A magnet's armature, 86 mm wide and 10 mm thick, needs a facing that does two jobs: it rocks on a fixed knife edge, and it lands on the magnet's pole.

Distances are from the centre of the rocking seat, along the armature.
- Knife edge: 1 mm radius on a 60° wedge that points down into the seat. With the armature closed, the wedge's flanks stand at 30° and 90° to the facing. The armature opens 15°, turning away from the 30° flank.
- Pole: a flat disc, 80 mm in diameter, centred at 84 mm.
- Armature: two holes for M6 at 115 mm, 22 mm to each side.
- Retainer: fixed to the frame, it cradles the armature's heel, with 0.8 mm of play when closed, and stops the armature from sliding lengthwise away from the pole.
- The frame feeds flux through 1,300 mm² of steel. The armature alone has 860 mm².
- Load on the edge: up to 820 N, dry, for a million swings. A knock must not slide the seat off sideways to the edge.

Volume: 1,000 a year.

The seat must be hard, but the rest has to bend and carry flux. Low-carbon DC01 does all three: I laser-cut it, bend it once and case-harden only the bend. The rest is zinc-plated and the seat stays bare.

- **Seat:** the inside of the bend, at 3 mm radius, is the bearing. The 1 mm edge rolls in it at 820 / 86 = 9.5 N/mm.
- **Lip:** bent up 65°, it leaves a 115° opening. The 60° wedge keeps 10° from the lip when open and 30° from the facing when closed. The lip also blocks the edge from sliding out on that side. Toward the pole the facing runs on flat and can't hold the edge: there the frame's retainer must stop the armature.
- **Thickness:** 5 mm brings the armature to 86 × 15 = 1,290 mm², level with the frame's 1,300 mm².
- **Length:** the facing runs to 130 mm, 6 mm past the pole.
- **Screws:** their heads lie partly under the pole's rim. They are countersunk, or they would hold the magnet open.

The model, in build123d:

```python
"""Armature plate."""

from math import cos, radians, sin, tan
from build123d import *

def polar(point, length, angle):
    return (point[0] + length * cos(radians(angle)), point[1] + length * sin(radians(angle)))


def place(x, z, angle=0, y=0):
    """A frame in the side view, its x axis raised by angle."""
    return Location((x, y, z), (0, -angle, 0))


CLEAR = {3: 3.4, 5: 5.5, 6: 6.6, 8: 9, 10: 11, 16: 17.5}  # ISO 273 clearance holes
SUNK = 2.24  # ISO 10642 head, in diameters
SWING = 15
SEAT_R = 3
LEG = place(0, 0, SWING)
ARM_W = 86
LEG_L = 130
FACING_T, LIP_L, LIP_ANGLE, FACING_SCREW = 5, 15, 65, (-115, 22)


def bend_radii(line, t, r):
    """The radius at each corner of a line that has metal of thickness t on its left, bent to r inside."""
    legs = [Vector(b) - Vector(a) for a, b in zip(line, line[1:])]
    radii = r if isinstance(r, tuple) else [r] * (len(legs) - 1)
    return [inside + t * (a.cross(b).Z > 0) for a, b, inside in zip(legs, legs[1:], radii)]


def bent(line, t, r, width, plane=Plane.XZ):
    """A strip bent along line, which is its right-hand face; the width lies evenly about the plane."""
    with BuildPart() as strip:
        with BuildSketch(plane):
            with BuildLine():
                FilletPolyline(*line, radius=bend_radii(line, t, r))
                offset(amount=t, side=Side.LEFT)
            make_face()
        extrude(amount=width / 2, both=True)
    return strip.part


def about(width, middle=0):
    return (middle - width / 2, middle + width / 2)


FACING_SEATS = [LEG * Pos(FACING_SCREW[0], y, -SEAT_R) for y in about(2 * FACING_SCREW[1])]

corner = (SEAT_R * tan(radians(LIP_ANGLE / 2)), -SEAT_R)
with BuildPart() as plate:
    add(bent([polar(corner, LIP_L, LIP_ANGLE), corner, (-LEG_L, -SEAT_R)], FACING_T, SEAT_R, ARM_W))
    with Locations(*[LEG.inverse() * s for s in FACING_SEATS]):
        CounterSinkHole(CLEAR[6] / 2, 6 * SUNK / 2, counter_sink_angle=90)

result = plate.part
```
